Inside a cable drum, four bars pull the two end flanges against the barrel, so that the drum can be taken apart when the cable is renewed.

- The flanges' inner faces are 202 mm apart, which is the barrel's length.
- The bars stand on a circle of 24.5 mm radius about the drum's axis.
- At each end an M4 × 16 screw of stainless steel 316 passes 7.1 mm of axle flange and drum flange on the bar's own axis. It has a nylon patch, goes in dry and is tightened to 0.35 N m over the patch's own torque. The drum flange is of PC-ABS, which may be pressed with 15 MPa and no more.
- Inside the barrel there is room for a bar up to 14 mm across.
- Wet cable drains through the drum, fresh and salt water.
- 6,000 a year.

Each bar is a spacer with a thread in both ends, and it sees only the pull of its screws. At 0.35 N m an M4 screw pulls with about 0.35 / (0.2 × 0.004) = 440 N. An 8 mm round bar keeps 38 mm² beside the thread, so the stress is 12 MPa. Aluminium 6061-T6 is ample, light to carry and quick to tap, and nothing rubs on it that would call for steel.

It is sawn from round bar to 202 mm, the barrel's own length, so the flange lands on bar and barrel together and is not bowed by the screw. The 8 mm diameter leaves 2 mm of wall round the M4 thread.

The threads are 11 mm deep for the 8.9 mm of screw that enters. The bar is anodised after tapping, threads and all. The screws are stainless, and in salt water a bare aluminium thread would corrode round them and seize, so that the drum could not be taken apart for a new cable. The screws get no grease. Dry, 440 N presses the drum flange on the 34 mm² of the bar's end round its 4.5 mm hole with 13 MPa at most; greased, a screw may pull with 0.35 / (0.15 × 0.004) = 580 N, and that could reach 17 MPa.

CAD program (CadQuery, mm):

```python
"""Tie bar."""

import math
import cadquery as cq

DRUM_W = 202
TIE_D = 8


def tan(degrees):
    return math.tan(math.radians(degrees))


def drilled(d, depth, tap, tap_depth):
    """What a drill leaves: a hole down from z = 0 to its full diameter's depth, with the drill's point. Threads are plain, at their major diameter."""
    r, major = d / 2, tap / 2
    return (
        cq.Workplane("XZ")
        .polyline([
            (0, 0.5),
            (major, 0.5),
            (major, -tap_depth),
            (r, -tap_depth),
            (r, -depth),
            (0, -depth - r / tan(59)),
        ])
        .close()
        .revolve(360, (0, 0), (0, 1))
    )


# Tapped from both ends of a length that is centred on z = 0.
end_hole = drilled(3.3, 13, tap=4, tap_depth=11).translate((0, 0, DRUM_W / 2))

result = (
    cq.Workplane("XY")
    .circle(TIE_D / 2)
    .extrude(DRUM_W / 2, both=True)
    .cut(end_hole)
    .cut(end_hole.mirror("XY"))
)
```
